Battery door of a toy remote with two AAA cells. Safety rules ask for a tool to open it and a screw that stays with it.

- Datum: z = 0 on the outside, inward positive; y from the middle of the bay.
- Opening: 21.7 mm wide, y = -25.9 to 27.6, with a ledge at z = 1.45. Past y = 27.6 it goes on at the same depth, 15.3 mm wide at first and narrowing to a round end of 3.9 mm radius about y = 31.3.
- At y = -25.9 the case floor is 1.4 mm thick, and a gap 10.4 mm wide leads over it. A cell contact above the gap leaves room up to z = 3.1.
- Screw at y = 29.6: 2.3 x 11 mm, head 4.4 x 1.9 mm, with thread only on the last 4.5 mm. A washer, 3.8 x 0.4 mm, grips its neck. The case's boss begins at z = 8.6, in a recess 7.4 mm wide.
- The door may slide 1.7 mm toward the screw end to come free.
- Drops, and a child's fingers.
- 100,000 a year.

One screw has to hold the door, so the far end hooks in. A tab 10 mm wide and 1.2 mm thick reaches 1.4 mm over the case floor. Sliding the door back by 1.7 mm frees it.

At the other end an ear carries a cup 7.2 mm across and 8.6 mm deep. The screw's head sinks 2.1 mm into it, and the thread's 4.5 mm lie in the boss. Unscrewed, the screw must rise by more than that without leaving the door. The cup's hollow therefore runs down to z = 3.3, so the washer can lift 4.9 mm before it meets the 1.2 mm floor. The thread is then clear by 0.4 mm, and the washer keeps the screw in.

The plate is moulded ABS, 1.4 mm thick, 21.4 mm wide and 51.6 mm long between tab and ear, with 0.15 mm free at each side. Four shallow grooves near the tab give a thumb some grip.

CAD program (CadQuery, mm):

```python
"""Remote door."""

import math
import cadquery as cq

RIB = 1.4
THIN = 1.2
DRAFT = 1
RIB_DRAFT = 0.5
PLAY = 0.2
LEAD_IN = 0.3
SCREW_HEAD_D = 4.4
CLEAR_D = 2.6
DOOR_T = 1.4
TAB_W = 10
TAB_L = 1.5
CUP_D = 7.2
DOOR_EAR_HALF = 6.5
DOOR_SCREW_L = 11
DOOR_THREAD_L = 4.5
DOOR_SCREW_Z = 2.1
KEEPER_D = 3.8
CUP_H = DOOR_SCREW_Z + DOOR_SCREW_L - DOOR_THREAD_L  # the screw lifts 4.9 in its cup, and is out of the boss after 4.5
STRIP_T = 0.3
PIP_H = 0.6
SPRING_FITTED = 3.5

# the bay for AAA cells
cell_d, cell_l = 10.3, 44.3
pitch, end = cell_d + 0.3, (cell_l + 2 * STRIP_T + PIP_H + SPRING_FITTED) / 2
half = pitch + 0.25
ear = end + RIB + CUP_D / 2 + 0.1


def polar(start, length, angle):
    return start[0] + length * math.cos(angle), start[1] + length * math.sin(angle)


def slope(angle):
    return math.tan(math.radians(angle))


def post(x, y, d, z0, z1, draft=RIB_DRAFT):
    """A boss, or the pin that cores a hole: d across at z0 and narrowing toward z1."""
    height = abs(z1 - z0)
    return cq.Workplane(
        obj=cq.Solid.makeCone(
            d / 2, d / 2 - height * slope(draft), height, cq.Vector(x, y, z0), cq.Vector(0, 0, z1 - z0)
        )
    )


def door_ear():
    """It flares from the screw's cup into the door."""
    cup, cup_r = (0, ear), CUP_D / 2 - 0.1
    root, root_r = (DOOR_EAR_HALF, end - 1), 2
    # the flanks are tangent to a circle round the cup and one at each root
    normal = math.atan2(cup[1] - root[1], cup[0] - root[0]) - math.acos((root_r - cup_r) / math.dist(root, cup))
    flank = [polar(cup, cup_r, normal), polar(root, root_r, normal)]
    outline = flank + [(-x, y) for x, y in reversed(flank)]
    return cq.Workplane("XY").polyline(outline).close().extrude(DOOR_T)


front, rear = -end - RIB + 0.1, end + RIB - 0.1

tab = (
    cq.Workplane("XY", origin=(0, front - TAB_L, DOOR_T + 0.15))
    .box(TAB_W, TAB_L + 1.3, THIN, centered=(True, False, False))
    .faces("<Y")
    .edges("<Z")
    .chamfer(LEAD_IN)
)
tab_foot = cq.Workplane("XY", origin=(0, front, 0)).box(TAB_W, 1.3, DOOR_T + 0.15, centered=(True, False, False))

door = (
    cq.Workplane("XY")
    .rect(2 * half - PLAY - 0.1, rear - front)
    .extrude(DOOR_T)
    .edges("|Z")
    .fillet(1)
    .union(door_ear())
    .union(post(0, ear, CUP_D, 0, CUP_H, DRAFT))
    .union(tab_foot)
    .union(tab)
)

screw = cq.Workplane("XY", origin=(0, ear, 0))
door = door.cut(screw.circle(SCREW_HEAD_D / 2 + PLAY).extrude(DOOR_SCREW_Z))
door = door.cut(screw.circle(CLEAR_D / 2).extrude(CUP_H))
door = door.cut(post(0, ear, KEEPER_D + 2 * PLAY, CUP_H, DOOR_SCREW_Z + THIN))  # takes the screw's whole thread, and its keeper

# thumb grip
grip = cq.Workplane("XY", origin=(0, front + 9, 0)).rarray(1, 2.4, 1, 4).slot2D(12, 1.1).extrude(0.35)
door = door.cut(grip)

result = door
```
